Three of these carry each lift-off door on a kitchen cabinet.

- The lower hinge block, in aluminium, holds the pin upright and fixed. The upper block belongs to the door and turns on it.
- Both blocks have an 8 mm reamed bore, 15 mm deep, with a 90° countersink 9.6 mm across at the mouth.
- A washer 1 mm thick, bore 8.2, lies between the blocks.
- The door has 17.5 mm of headroom to lift.
- One person lowers the door on all three pins together, without seeing them well.
- Door about 6 kg; up to 79 N sideways at the outer hinges when someone bears down on the open door's free edge with 100 N.
- The open door stops against the cabinet's corners, 26 mm from the pins' axis. 100 N on its free edge, 362 mm from the axis and at mid height, then puts up to 650 N sideways on each outer hinge.
- Grease, steam and detergent; no lubrication.
- 4,800 a year.

Stainless suits the wet kitchen, and 303 turns cleanly at 4,800 a year, so the pin is turned from bar.

The lower 15 mm is a knurled seat, 8.03 mm across, which presses 0.03 mm tight into the fixed block. Its first millimetre is tapered to start straight.

The upper 15 mm is 7.8 mm across, which leaves 0.1 mm a side for the door to turn and lift freely. Less the washer, 14 mm enters the door's block, so the door comes off within its 17.5 mm of headroom.

The last 4 mm narrows to a 4 mm tip. Against the 9.6 mm countersink it finds the bore from 2.8 mm aside, which helps with three pins at once.

Taking 79 N at 8 mm above the fixed block, bending is 632 N·mm over a section modulus of 47 mm³, about 14 MPa.

The door pushed against its stop bends the pin far more. 100 N at 362 mm makes about 1,400 N at the stop, 26 mm from the axis, and the hinges hold 1,300 N against it: 650 N at each outer pin, if the middle one takes none. Bending is then 5,200 N·mm, about 111 MPa, and 303 yields at 190 MPa or more, so the pin holds.

The model, in CadQuery:

```python
"""Hinge pin. The seat is knurled, since the aluminium block swells more than the pin."""

import cadquery as cq

PIN_D = 8
PIN_IN = 15
PIN_OUT = 15
PIN_TIGHT = 0.03
PIN_PLAY = 0.2
PIN_TIP = 4
PIN_NOSE = 4

tight, loose = (PIN_D + PIN_TIGHT) / 2, (PIN_D - PIN_PLAY) / 2

# (radius, z) corners, revolved about z
result = (
    cq.Workplane("XZ")
    .polyline(
        [
            (0, -PIN_IN),
            (tight - 0.3, -PIN_IN),
            (tight, 1 - PIN_IN),
            (tight, -0.5),
            (loose, 0),
            (loose, PIN_OUT - PIN_NOSE),
            (PIN_TIP / 2, PIN_OUT),
            (0, PIN_OUT),
        ]
    )
    .close()
    .revolve(360, (0, 0, 0), (0, 1, 0))
)
```
